When power fails, a spring throws a Ø4 pin parallel to the motor shaft of a robot joint, 20 mm from its axis, and this part must catch on it and hold the joint. It runs on a Ø23.96 hub, between two friction washers of 32 × 24.2 mm that press on it with up to 290 N and let it slip at up to 2.45 Nm, so that the gears are spared; the pin enters 2.3 mm deep, and a wire tube beside it comes to 22.5 mm from the axis. The shaft turns at up to 4,000 rpm, and six joints in each of 120 robots make 720 a year.

A flat disc with teeth is enough, so I laser cut it from C45 sheet. At 2.28 mm it is as thick as the pin enters deep.

The root circle is 34 mm across. It covers the friction washers and stays 1 mm inside the pin. Six arms, 4 mm wide, reach out to a radius of 21.5 mm, 1 mm short of the wire tube. More arms would catch sooner but leave the pin less room to drop in. With six, the star turns at most 60° before it is held, when the pin first lands on an arm.

At slip, 2.45 Nm at 20 mm puts 122 N on one arm. It acts 3 mm outside the root, and 122 × 3/(2.28 × 4²/6) gives 60 MPa, which C45 bears easily.

The bore is reamed to 24 mm, because the star must turn on its hub whenever the washers slip. Tumbling takes off the burr, which would otherwise cut into the linings.

The part in CadQuery (millimetres):

```python
"""Brake star."""

import cadquery as cq

STAR, STAR_ROOT, STAR_THICK, STAR_ARMS = 43, 34, 2.28, 6
HUB_SLEEVE = 24

arm = 4
arms = (
    cq.Workplane("XY")
    .polarArray(STAR / 2 - 4, 0, 360, STAR_ARMS)
    .rect(8, arm)
    .extrude(STAR_THICK)
    .edges("|Z")
    .fillet(1)
)
star = (
    cq.Workplane("XY")
    .circle(STAR_ROOT / 2)
    .circle(HUB_SLEEVE / 2)
    .extrude(STAR_THICK)
    .union(arms)
)

result = star
```
